Datum: ground under mid-axle; +x left, +y rear, z up; mm.
- Job: lower half of a 14 kg robotic mower's sealed housing; carries everything. Outdoors, wet. 20,000 a year.
- Lid: meets it at z 160 on a 4 mm sealing cord.
- Wheel drives: axis y 0, z 120; flanges stop at x ±196; screws ±22; spigot ⌀47.8.
- Caster bearings 10 × 26 × 8: (±165, −268), undersides z 92 and 114.
- Motor cup: ⌀86 to 88.3, 120 high, slides 40 up from z 52 at (0, −129), lugs 8 wide at 30°, 150°, 270°. Its deck, radius 150, rises to z 85.
- Bellows: seal the housing round the cup; clamped under z 124 by eight 2.9 mm screws on radius 65 about the cup's axis.
- Battery 154 × 58 × 77: y −239.
- Gears: (0, −6), (0, 74), undersides z 139.
- Height ring: lifts the cup's lugs; turns on the outside of the cup's guide, bore ⌀96.5 narrowing to 95.1 at its top, foot z 127; teeth out to radius 65, from z 139 up.
- Body mounts: (±132, −310, 123), (±161, 121, 146); screws ±20 along y.
- Main board: holes (±88, ±49), z 160. Coil boards: (±62, −300), z 100; holes ±17 along x.
- Charging contacts: (±29, −361), z 160.
- Handle posts ⌀10: (±88, 241), rise 6; 280 N upward together, pulling at y 257.

So many positions must agree that I want them in one moulding. Glass-filled PP is stiff and doesn't swell in the wet. The walls are 3 mm with 1° of draft, and the mould parts at the lid's seam. Only the wheel drives' seats need slides.

The floor lies at z 86, 1 mm above the raised deck. Round the cup it rises into a well, and a guide runs from z 124 to 210. At its lowest the cup still has 48 mm in the guide, which limits its tilt. The guide tapers with the cup.

At the seam, a groove 3 mm deep squeezes the cord by a quarter. Casters, mounts and handle sit outside it, on plates at seam height, so their holes can't leak into the housing. Two webs, 28 mm deep and 2.2 mm thick, back each handle post: 140 N × 43 mm gives about 10 MPa. The mounts' sunk seats have 4 mm drains. The gear and board posts are hollow from below, which avoids thick plastic.

The part in CadQuery (millimetres):

```python
"""Tub."""

import math
import cadquery as cq

WALL = 3
SLOPE = math.tan(math.radians(1))  # usual draft
PILOT = 3.4
BOSS = 9
SMALL_PILOT = 2.3
SMALL_BOSS = 6.2
MOUNTS = [(132, -310, 195), (161, 121, 218)]  # hood screws: x, y, underside of their wells
AXLE_Z, FLOOR_Z, SEAM_Z = 120, 86, 160
TUB_LEFT = [(98, -322), (108, -230), (168, -150), (182, -50), (182, 52), (130, 98), (130, 196), (70, 222)]
TUB_R = 24
RIM = 7.2
GROOVE_AT = 2.2
LID_SCREW_EDGES = [(0, 0.65), (1, 0.65), (2, 0.9), (4, 0.2), (5, 0.75), (7, 0.3), (15, 0.2)]  # edge of the tub, share along it
PAD_X, PAD_BORE, PAD_SCREW = 195.2, 48, 22  # seat of a wheel drive
CASTER = (165, -268)
SOCKET_Z, BEARING_SPAN = 92, 22  # lower caster bearing, and the distance to the upper
MOUNT_HEIGHT, MOUNT_EAR = 72, 20
CONTACT_X = 29
CONTACT_Y = -361
CONTACT_HOLE = 13
HANDLE_POST, POST_D, SLEEVE_Z, HANDLE_LIFT = (88, 241), 10, 136, 6  # the handle rises on two sprung posts before it carries the mower
HANDLE_WASHER = (5.3, 20, 1.2)  # seats a post's spring and ends its rise: bore, diameter, thickness
BATTERY_Y, BATTERY_Z, BATTERY = -239, FLOOR_Z + WALL + 2, (154, 58, 77)  # in the nose, where it keeps the casters down on a slope of 24 degrees
STUD_Z = 100  # top of the short bosses on the tub's floor
MAIN_Z = 160
MAIN_SCREWS = [(88, -49), (88, 49)]
MAIN_PROPS = [(41, 54), (68, -70)]  # back the main board where its plugs are pushed in
SMALL_PITCH = 34
COIL = (62, -300)
TUB = TUB_LEFT + [(-x, y) for x, y in TUB_LEFT[::-1]]
KNOB_Y = 74
MODULE = 2
PINION = 20
IDLER = 60
RING = 63
GEAR_Z = 139
IDLER_Y = KNOB_Y - MODULE * (PINION + IDLER) / 2
BLADE_Y = IDLER_Y - MODULE * (IDLER + RING) / 2
CUT = 40
CUT_TRAVEL = 40
ROOF_Z, ROOF_R, GUIDE_TOP, CLAMP_R = 124, 73, 210, 65  # the well round the bellows, the cup's guide
CUP_Z, CUP_R, CUP_HIGH, CUP_SLOPE, LUG, LUGS = CUT + 32, 43, 120, SLOPE * 0.55, 8, (30, 150, 270)
FLANGE_X = 196
POT_HIGH = 22
LIFT_SPRING = POT_HIGH - WALL - 2.5


def both(points):
    """Each point and its mirror image on the mower's right."""
    return [(side * x, *rest) for x, *rest in points for side in ((1, -1) if x else (1,))]


def polar(r, angle, centre=(0, 0)):
    return centre[0] + r * math.cos(math.radians(angle)), centre[1] + r * math.sin(math.radians(angle))


def inset(points, by):
    """An anticlockwise outline moved inward."""
    moved = []
    for a, b, c in zip([points[-1], *points], points, [*points[1:], points[0]]):
        m, n = (cq.Vector(p[1] - q[1], q[0] - p[0]).normalized() for p, q in ((a, b), (b, c)))
        step = (m + n) * (by / (1 + m.dot(n)))
        moved.append((b[0] + step.x, b[1] + step.y))
    return moved


def group(solids):
    """Several solids on one stack, to be joined or cut together."""
    return cq.Workplane().newObject(solids)


def ruled(*wires):
    return cq.Solid.makeLoft(list(wires), True)


def rounded(points, r, by, z):
    """An anticlockwise polygon with corners of radius r, moved inward, at height z."""
    corners, edges, ends = [cq.Vector(x, y, z) for x, y in inset(points, by)], [], []
    for a, b, c in zip([corners[-1], *corners], corners, [*corners[1:], corners[0]]):
        u, v = (a - b).normalized(), (c - b).normalized()
        radius, half = max(r - by if v.cross(u).z > 0 else r + by, 0.3), math.acos(u.dot(v)) / 2
        reach = radius / math.tan(half)
        ends.append((b + u * reach, b + (u + v).normalized() * (radius / math.sin(half) - radius), b + v * reach))
    for arc, following in zip(ends, [*ends[1:], ends[0]]):
        edges += [cq.Edge.makeThreePointArc(*arc), cq.Edge.makeLine(arc[2], following[0])]
    return cq.Wire.assembleEdges(edges)


def prism(points, r, z0, z1, by=0.0, slope=SLOPE):
    """A rounded polygon, moved inward, that narrows with draft from z0 to z1."""
    return ruled(rounded(points, r, by, z0), rounded(points, r, by + slope * abs(z1 - z0), z1))


def oblong(x0, x1, y0, y1):
    (x0, x1), (y0, y1) = sorted((x0, x1)), sorted((y0, y1))
    return [(x0, y0), (x1, y0), (x1, y1), (x0, y1)]


def turned(profile, x=0.0, y=0.0):
    """Half a section, from (radius, z) points, revolved about an upright axis at x, y."""
    return cq.Workplane("XZ").polyline(profile).close().revolve(360, (0, 0, 0), (0, 1, 0)).translate((x, y, 0)).val()


def post(x, y, d, tip, root, slope=SLOPE):
    """A round boss or core pin, d across at its tip and growing with draft toward its root."""
    return turned([(0, tip), (d / 2, tip), (d / 2 + slope * abs(root - tip), root), (0, root)], x, y)


def rod(x, y, d, z0, z1):
    return post(x, y, d, z0, z1, 0)


def pilot(x, y, d, mouth, end):
    """A cored hole for a thread-forming screw, open at mouth."""
    way = math.copysign(1, end - mouth)
    taper = (abs(end - mouth) + 1) * SLOPE * 0.58
    return turned([(0, mouth - way), (d / 2, mouth - way), (d / 2 - taper, end), (0, end)], x, y)


def rib(a, b, tip, root, t=1.6, slope=SLOPE * 0.6):
    """A straight rib from a to b, t thick at its tip."""
    along = (cq.Vector(*b) - cq.Vector(*a)).normalized()
    across = cq.Vector(-along.y, along.x)
    sections = []
    for z, grow in ((tip, 0), (root, slope * abs(root - tip))):
        p, q, w = cq.Vector(*a, z) - along * grow, cq.Vector(*b, z) + along * grow, across * (t / 2 + grow)
        sections.append(cq.Wire.makePolygon([p - w, q - w, q + w, p + w], close=True))
    return ruled(*sections)


def lid_screws(out=RIM + 3.3):
    line = inset(TUB, -out)
    return both([tuple(round(p + (q - p) * share, 1) for p, q in zip(line[k], line[(k + 1) % len(line)])) for k, share in LID_SCREW_EDGES])


def mount_seats():
    return both([(x, y, z - MOUNT_HEIGHT) for x, y, z in MOUNTS])


def pair(x, y, pitch):
    return [(x, y - pitch / 2), (x, y + pitch / 2)]


def abreast(x, y, pitch):
    return [(x - pitch / 2, y), (x + pitch / 2, y)]


def clamp_screws(y=BLADE_Y):
    return [polar(CLAMP_R, 22.5 + 45 * k, (0, y)) for k in range(8)]


def drive_place(side):
    """Where a wheel drive stands: its z points outward along the axle, from the mower's middle."""
    return cq.Location(cq.Plane((0, 0, AXLE_Z), (0, side, 0), (side, 0, 0)))


def tub_body(wall, top=SEAM_Z):
    low, draft = FLOOR_Z + wall, lambda z: wall + SLOPE * (SEAM_Z - z)
    return ruled(rounded(TUB, TUB_R, draft(top), top), rounded(TUB, TUB_R, draft(low + 4), low + 4 - wall * 0.5), rounded(TUB, TUB_R, draft(low) + 4 - wall * 0.5, low))


def left_ears():
    """Plates at the seam that carry a caster, two hood mounts and the handle, with their webs."""
    plates = [[(80, -316), (118, -345), (152, -345), (190, -270), (162, -152), (100, -228)], [(122, 92), (178, 52), (183, 156), (122, 165)], [(60, 214), (124, 186), (124, 238), (76, 257)]]
    webs = [(CASTER, (102, -249), 98), (CASTER, (138, -184), 98), ((120, -305), (96, -299), 130), ((150, 121), (126, 121), 144)]
    (x, y), seat, aside = HANDLE_POST, SLEEVE_Z - HANDLE_LIFT + LIFT_SPRING, HANDLE_WASHER[1] / 2 + 3
    webs += [((x - aside, y + 4), (x - aside, 217.5), 132), ((x + aside, y + 4), (x + aside, 206), 132), ((x - aside, y), (x + aside, y), seat), ((x, y - 9.3), (x, y + 9.3), seat)]
    return [prism(p, 8, SEAM_Z, SEAM_Z - WALL - 0.5) for p in plates] + [rib(a, b, z, SEAM_Z - 1, 2.2) for a, b, z in webs]


def towers():
    """Hollow posts on the tub's floor: x, y, diameter, top."""
    return [(0, IDLER_Y, 20, GEAR_Z), (0, KNOB_Y, 24, GEAR_Z - 0.5)] + [(x, y, 13, MAIN_Z - 10) for x, y in both(MAIN_SCREWS + MAIN_PROPS)]


def guide_r(z):
    """Bore of the cup's guide: 0.2 wider than the cup at its lowest."""
    return CUP_R + 0.2 + CUP_SLOPE * (z - CUP_Z + CUT_TRAVEL / 2)


floor = FLOOR_Z + WALL
tub = cq.Workplane(obj=tub_body(0)).union(prism(TUB, TUB_R, SEAM_Z, SEAM_Z - 6, -RIM))
ears = left_ears()
tub = tub.union(group(ears + [e.mirror("YZ") for e in ears]))
tub = tub.union(group([post(x, y, BOSS - 0.4, SEAM_Z - 15, SEAM_Z) for x, y in lid_screws()] + [rib(a, b, SEAM_Z - 14, SEAM_Z - 1, 2.2) for a, b in zip(lid_screws(), lid_screws(-1.5))]))

# nose: a hanging wall behind each charging contact, and the rib that parts them
tub = (
    tub.union(prism(oblong(-54, 54, CONTACT_Y, -316), 3, SEAM_Z, SEAM_Z - WALL))
    .union(rib((-53, CONTACT_Y + 1.6), (53, CONTACT_Y + 1.6), SEAM_Z - 28, SEAM_Z - 1, 2.4))
    .union(group([rib((x, CONTACT_Y + 2), (x, -320), SEAM_Z - 26, SEAM_Z - 1, 2) for x in (-50, 50)]))
    .union(prism(oblong(-9.5, 9.5, CONTACT_Y - 5, CONTACT_Y + 2), 2, SEAM_Z, SEAM_Z - 28))
    .cut(prism(oblong(-7, 7, CONTACT_Y - 2.5, CONTACT_Y + 5), 1, SEAM_Z - 29, SEAM_Z - WALL))
    .union(group([post(x, CONTACT_Y + CONTACT_HOLE, BOSS - 0.4, SEAM_Z - 15, SEAM_Z - 1) for x in (-CONTACT_X, CONTACT_X)]))
)
top = SOCKET_Z + BEARING_SPAN - 0.3
tub = tub.union(group([post(x, y, 30.8, SOCKET_Z, SEAM_Z, SLOPE * 0.6) for x, y in both([CASTER])]))
tub = tub.cut(group([turned([(0, SOCKET_Z - 1), (13.5, SOCKET_Z - 1), (13.5, SOCKET_Z), (12.96, SOCKET_Z + 0.5), (12.96, SOCKET_Z + 8), (11.6, SOCKET_Z + 8), (11.45, top), (12.96, top), (12.96, top + 8),
                             (13.3, top + 9), (13.7, SEAM_Z + 1), (0, SEAM_Z + 1)], x, y) for x, y in both([CASTER])]))

# sunk seats of the hood mounts, each with a drain
for x, y, z in mount_seats():
    tub = (
        tub.union(prism(oblong(x - 18, x + 18, y - 31, y + 31), 17, SEAM_Z, z - WALL))
        .cut(group([prism(oblong(x - 18, x + 18, y - 31, y + 31), 17, SEAM_Z + 1, z, WALL), rod(x, y, 4, z - 4, z + 1)]))
        .union(group([post(u, v, BOSS - 0.4, z - 14, z - 1) for u, v in pair(x, y, 2 * MOUNT_EAR)]))
        .cut(group([pilot(u, v, PILOT, z, z - 11.5) for u, v in pair(x, y, 2 * MOUNT_EAR)]))
    )

# seats of the wheel drives
corners = [(u, v) for u in (-PAD_SCREW, PAD_SCREW) for v in (-PAD_SCREW, PAD_SCREW)]
tub = tub.union(group([s.moved(drive_place(side)) for side in (1, -1) for s in [post(0, 0, PAD_BORE + 6.4, PAD_X, 179.5)] + [post(u, v, BOSS - 0.2, FLANGE_X, 179.5) for u, v in corners]]))
tub = tub.cut(tub_body(WALL, SEAM_Z + 1))
tub = tub.cut(group([s.moved(drive_place(side)) for side in (1, -1) for s in [post(0, 0, PAD_BORE - 0.3, 176, PAD_X + 1, SLOPE * 0.6)] + [pilot(u, v, PILOT, FLANGE_X, 183) for u, v in corners]]))

# floor ribs, the well of the bellows and the guide of the motor cup
tub = tub.union(group([rib((side * x0, y0), (side * x1, y1), floor + 8, floor - 1, 1.8) for side in (1, -1)
                       for (x0, y0), (x1, y1) in [((60, -170), (108, -222)), ((73, -129), (167, -129)), ((60, -88), (178, -36)), ((30, -284), (30, -318)), ((8, 36), (178, 36)), ((8, 104), (126, 104)), ((8, 160), (126, 160))]]))
# the battery's cradle
x, y = BATTERY[0] / 2 + 0.5, BATTERY[1] / 2 + 0.5
tub = tub.union(group([rib((8 - x, v), (x - 8, v), BATTERY_Z, floor - 1, 2) for _, v in pair(0, BATTERY_Y, y)]))
tub = tub.union(group([rib((side * x0, BATTERY_Y + y0), (side * x1, BATTERY_Y + y1), floor + 16, floor - 1, 2) for side in (1, -1) for x0, y0, x1, y1 in ((x, 0, x + 12, 0), (55, y, 55, y + 12), (55, -y, 55, -y - 12))]))
tub = tub.union(turned([(0, FLOOR_Z), (ROOF_R + 3.7, FLOOR_Z), (ROOF_R + WALL, ROOF_Z + WALL), (47.9, ROOF_Z + WALL), (47.1, GUIDE_TOP), (0, GUIDE_TOP)], 0, BLADE_Y))
tub = tub.union(group([post(x, y, SMALL_BOSS, ROOF_Z + 12, ROOF_Z + 1) for x, y in clamp_screws()]))
tub = tub.cut(turned([(0, FLOOR_Z - 1), (ROOF_R + 0.7, FLOOR_Z - 1), (ROOF_R, ROOF_Z), (guide_r(ROOF_Z), ROOF_Z), (guide_r(GUIDE_TOP - 1), GUIDE_TOP - 1),
                      (guide_r(GUIDE_TOP) + 0.8, GUIDE_TOP + 0.2), (0, GUIDE_TOP + 0.2)], 0, BLADE_Y))
slot_floor = CUP_Z + CUP_HIGH - 10 - CUT_TRAVEL / 2 - 0.5
tub = tub.cut(group([rib(polar(40, a, (0, BLADE_Y)), polar(52, a, (0, BLADE_Y)), slot_floor, GUIDE_TOP + 1, LUG + 0.3, CUP_SLOPE) for a in LUGS]))
tub = tub.cut(group([pilot(x, y, SMALL_PILOT, ROOF_Z, ROOF_Z + 10) for x, y in clamp_screws()]))

# posts of the gears and the main board, cored from below; bosses for the coil boards
tub = tub.union(group([post(x, y, d, z, floor - 1) for x, y, d, z in towers()]))
tub = tub.union(group([post(0, IDLER_Y, 11, GEAR_Z + 13.3, GEAR_Z - 1, CUP_SLOPE), post(0, KNOB_Y, 16.2, GEAR_Z + 12, GEAR_Z - 1.5, CUP_SLOPE)]))
tub = tub.union(group([post(x, y, SMALL_BOSS, MAIN_Z, MAIN_Z - 11) for x, y in both(MAIN_SCREWS)] + [post(x, y, 3.6, MAIN_Z, MAIN_Z - 11) for x, y in both(MAIN_PROPS)]))
tub = tub.cut(group([post(x, y, d - 5, z - WALL, FLOOR_Z - 1) for x, y, d, z in towers()] + [post(0, KNOB_Y, 11, GEAR_Z + 9, GEAR_Z - 4)]))
coil_screws = [p for x, y in both([COIL]) for p in abreast(x, y, SMALL_PITCH)]
tub = tub.union(group([post(x, y, SMALL_BOSS, STUD_Z, floor - 1) for x, y in coil_screws]))
tub = tub.cut(group([pilot(x, y, SMALL_PILOT, STUD_Z, floor + 1) for x, y in coil_screws]))
tub = tub.cut(group([pilot(x, y, SMALL_PILOT, MAIN_Z, MAIN_Z - 10) for x, y in both(MAIN_SCREWS)] + [pilot(0, IDLER_Y, PILOT, GEAR_Z + 13.3, GEAR_Z - 0.5)]))

# the seam: groove for the cord, and screw holes
groove = cq.Workplane(obj=prism(TUB, TUB_R, SEAM_Z + 1, SEAM_Z - 3, -GROOVE_AT - 2.6)).cut(prism(TUB, TUB_R, SEAM_Z - 4, SEAM_Z + 2, -GROOVE_AT + 2.5))
tub = tub.cut(groove)
tub = tub.cut(group([pilot(x, y, PILOT, SEAM_Z, SEAM_Z - 12.5) for x, y in lid_screws() + both([(CONTACT_X, CONTACT_Y + CONTACT_HOLE)])]))

# sleeves of the handle's posts
tub = tub.union(group([post(x, y, POST_D + 5.2, SLEEVE_Z, SEAM_Z - 1, CUP_SLOPE) for x, y in both([HANDLE_POST])]))
tub = tub.cut(group([post(x, y, POST_D + 0.8, SLEEVE_Z - 0.5, SEAM_Z + 1, CUP_SLOPE) for x, y in both([HANDLE_POST])]))

result = tub
```
